A floor robot's brush roller is driven through a flat gear case. Between the last pinion and the output gear a gap has to be bridged, at no change of speed to the output. Heights are from the motor's face.

- Pin: steel, 2 mm in diameter, between fixed bosses at heights 2.5 and 8.5 mm.
- Driving pinion: acetal, 11 teeth, module 0.8, shift +0.3, 13.6 mm away.
- Output gear: acetal, 23 teeth, module 0.8, shift +0.3, 18.4 mm away on the opposite side.
- Both have teeth at heights 4.4 to 8.4 mm and a 20° pressure angle.
- A wheel of radius 9.4 mm turns on the driving pinion's axis, up to height 4.1 mm.
- 1,230 rpm running. Hair jams the roller at 0.12 N m.
- Grease-filled.
- 30,000 a year.

The centre distances fix 23 teeth: 0.8 × (23 + 23) / 2 = 18.4 mm and 0.8 × (11 + 23) / 2 = 13.6 mm. A shift of −0.3 suits both mates.

In a jam each mesh carries 120 / 9.2 = 13 N, and on an idler the two add up to 26 N on the pin. I use the full 4 mm of face for the teeth. The hub runs on down to height 2.6 mm, slim enough at 4.8 mm to pass the wheel beside it. That gives 5.8 mm of bearing and about 2.2 MPa.

Nylon (PA6) runs better against acetal than acetal would, and it takes the shocks of a jam.

A solid disc 4 mm thick would sink as it cools and pull the teeth out of round. A ring-shaped groove in one face leaves a rim and a web of about 2 mm each. The gate is on the rim's face, clear of the teeth.

The part in CadQuery (millimetres):

```python
"""Idler gear."""

import math
import cadquery as cq

PIN_BORE = 2.2
PRESSURE_ANGLE, BACKLASH = 20, 0.08
IDLER = (0.8, 23, -0.3)
ROLLER_TIER = (4.4, 8.4)


def polar(r, angle, about=(0, 0)):
    return about[0] + r * math.cos(math.radians(angle)), about[1] + r * math.sin(math.radians(angle))


IDLER_FOOT = 2.6


def turned(points):
    """A profile of radii and heights, revolved about z."""
    return cq.Workplane("XZ").polyline(points).close().revolve(360, (0, 0), (0, 1))


def toothed(module, teeth, shift):
    pitch, pressure = module * teeth / 2, math.radians(PRESSURE_ANGLE)
    base, tip, root = pitch * math.cos(pressure), pitch + module * (1 + shift), pitch - module * (1.25 - shift)
    involute = lambda angle: math.tan(angle) - angle
    thickness = module * (math.pi / 2 + 2 * shift * math.tan(pressure)) - BACKLASH
    half = lambda r: math.degrees(thickness / (2 * pitch) + involute(pressure) - involute(math.acos(min(base / r, 1))))
    flank = lambda middle, side: [polar(r, middle + side * half(r)) for r in (root, pitch + module * shift, tip)]
    shape = cq.Workplane("XY").moveTo(*flank(0, -1)[0])
    for k in range(teeth):
        rising, falling, following = flank(360 * k / teeth, -1), flank(360 * k / teeth, 1), flank(360 * (k + 1) / teeth, -1)
        shape = (
            shape.threePointArc(rising[1], rising[2])
            .lineTo(*falling[2])
            .threePointArc(falling[1], falling[0])
            .lineTo(*following[0])
        )
    return shape.close()


gear = toothed(*IDLER).extrude(ROLLER_TIER[1] - ROLLER_TIER[0]).translate((0, 0, ROLLER_TIER[0]))
hub = cq.Workplane("XY", origin=(0, 0, IDLER_FOOT)).circle(4.8 / 2).extrude(ROLLER_TIER[0] - IDLER_FOOT)
groove = turned([(2.6, ROLLER_TIER[1]), (2.8, ROLLER_TIER[0] + 2), (5.8, ROLLER_TIER[0] + 2), (6, ROLLER_TIER[1])])

result = gear.union(hub).cut(groove).faces("<Z").workplane(origin=(0, 0, 0)).hole(PIN_BORE)
```
